An obstacle camera looks out through a window in a truck's overhead housing. This part carries it from the steel beam behind. The picture must not wander, so the camera should sag less than 0.5 mm under its own weight.

Positions are forward from the beam's front face, and down from its two M4 threads, which are 22 mm each side of the centre:
- The camera's flat top lies 41 mm down. Its two M5 threads are 263.2 mm forward, 22 mm each side.
- The camera weighs 0.45 kg, is 160 mm wide and reaches from 241 to 304 mm forward.
- The housing's front wall is 310 mm forward at that height.
- A connector box on the beam begins 75 mm to the right of the centre.

Indoor truck on hard wheels. Screws must be reachable with the housing off. Yearly need: 60.

The camera hangs some 260 mm out from the beam, so stiffness decides, not strength. I use an angle, laser-cut from S235 sheet and bent once.

The upright leg is 56 mm high and has two 4.5 mm holes for the beam's M4 threads. The arm leaves at its lower end, reaches 281 mm forward, and its underside is the camera's seat. Two 5.5 mm holes take M5 screws from above. The arm ends 29 mm short of the housing.

Width is 70 mm, which covers both pairs of screws and stays 40 mm off the connector box. At 4.76 mm thick the arm's stiffness is about 21 N/mm, so the camera's 4.4 N bends it by 0.2 mm. Sheet of 3.04 mm would sag 0.8 mm and miss the limit. The inner bend radius is 6 mm.

CAD program (CadQuery, mm):

```python
"""Camera bracket, drawn where it sits in the truck: x forward, z up. The beam's front face is at x = 808.76, its M4 threads at z = 1590."""

import cadquery as cq

T5 = 4.76
CLEAR = {3: 3.4, 4: 4.5, 5: 5.5, 6: 6.6, 8: 9, 10: 11, 12: 13.5, 16: 17.5, 20: 22}  # ISO 273 medium
SUPPORT_X = (802, 906)
BEAM_BACK = SUPPORT_X[0] + 2
CAMERA_X = 1050
CAMERA_Z = 1533
CAMERA_H = 32
CAMERA_SCREWS_Y, CAMERA_FOOT_Z = (-22, 22), 1590


x, z = BEAM_BACK + T5, CAMERA_Z + CAMERA_H / 2
bracket = (
    cq.Workplane("XZ")
    .polyline([
        (x, CAMERA_FOOT_Z + 15),
        (x, z),
        (CAMERA_X + 40, z),
        (CAMERA_X + 40, z + T5),
        (x + T5, z + T5),
        (x + T5, CAMERA_FOOT_Z + 15),
    ])
    .close()
    .extrude(35, both=True)
    .edges(cq.selectors.NearestToPointSelector((x + T5, 0, z + T5)))
    .fillet(6)
    .edges(cq.selectors.NearestToPointSelector((x, 0, z)))
    .fillet(6 + T5)
)
bracket = (
    bracket.copyWorkplane(cq.Workplane("YZ", origin=(x, 0, CAMERA_FOOT_Z)))
    .pushPoints([(y, 0) for y in CAMERA_SCREWS_Y])
    .circle(CLEAR[4] / 2)
    .cutBlind(T5)
)
bracket = (
    bracket.copyWorkplane(cq.Workplane("XY", origin=(CAMERA_X + 22, 0, z)))
    .pushPoints([(0, y) for y in CAMERA_SCREWS_Y])
    .circle(CLEAR[5] / 2)
    .cutBlind(T5)
)

result = bracket
```
